On a robot's moving arm, valves and a circuit board sit on an open frame. They need a cover that a fitter can take off from the front.

The frame, measured from its left edge, its lower face and the arm's face behind it:

- Back wall on the arm's face, with a shelf at bottom and top. Outside height 340 mm.
- Shelves 209 mm wide and 108 mm deep. The right front corner is cut off at 45°, by 25 mm.
- Flanges at the front of both shelves, with captive M4 nuts at 17.5 and 157.5 mm from the left, 14 mm from bottom and top.
- The shelves already close top and bottom, and hold the cable openings.

On the left, another hood comes as near as 5 mm to the shelves' edge when the arm overruns its stroke. The arm starts and stops at 17 m/s², so weight counts. The cover keeps out drips and fingers, and is visible. 400 a year.

The shelves close top and bottom, so the cover only has to wrap round three sides. It is one sheet with three bends: left side, front, a slope over the cut corner, and right side. Both sides run back to the arm's face.

The tight place is on the left, where 5 mm are free. The cover stands 0.5 mm off the shelves and is 2 mm thick, so 2.5 mm remain to the other hood. A flange or screw on that side would use this up, so all four screws are at the front. They are M4 in 4.5 mm holes, and the cover pulls straight off.

In 5052-H32 the cover weighs about 0.77 kg; in steel of the same thickness it would be about 2.2 kg, all of it lifted on every cycle. The alloy also bends at an inside radius of one thickness without cracking.

Laser cutting and folding need no tools of their own, which suits 400 a year. Powder coating finishes it.

The model, in OpenSCAD:

```openscad
// Valve cover. Measured from the arm's axis and lower end: the frame's left edge is x = -177.5, its lower face z = 668 and the arm's face y = -30; the front looks toward -y.

$fn = 96;
eps = 0.01;

CLEAR_4 = 4.5;
SHEET = 2; // thickness of the cover's sheet
ARM_W = 60;
BOX_X = [-178, 32];
BOX_FRONT = -138;
BOX_Z = [668, 1008];
BOX_BEVEL = 24;
BOX_COVER_X = [-160, -20];

ARM_FACE = ARM_W / 2;
BOX_COVER_SCREWS = [for (x = BOX_COVER_X, z = [BOX_Z[0] + 14, BOX_Z[1] - 14]) [x, z]];

left = BOX_X[0] - SHEET;
right = BOX_X[1] + SHEET;
y = BOX_FRONT - SHEET;
b = BOX_BEVEL;

inside = SHEET; // inside radius of the bends
past = 10; // the outline runs on behind the arm's face, where it is cut off

module outline() {
    polygon([
        [left, y],
        [right - b, y],
        [right, y + b],
        [right, -ARM_FACE + past],
        [left, -ARM_FACE + past]
    ]);
}

// The folded sheet seen along z, open toward the arm.
module profile() {
    intersection() {
        difference() {
            offset(r = inside + SHEET) offset(delta = -inside - SHEET) outline();
            offset(r = inside) offset(delta = -inside - SHEET) outline();
        }
        translate([left - 1, y - 1])
            square([right - left + 2, -ARM_FACE - y + 1]);
    }
}

difference() {
    translate([0, 0, BOX_Z[0]])
        linear_extrude(height = BOX_Z[1] - BOX_Z[0])
            profile();

    for (p = BOX_COVER_SCREWS)
        translate([p[0], y - eps, p[1]])
            rotate([-90, 0, 0])
                cylinder(d = CLEAR_4, h = SHEET + 2 * eps);
}
```
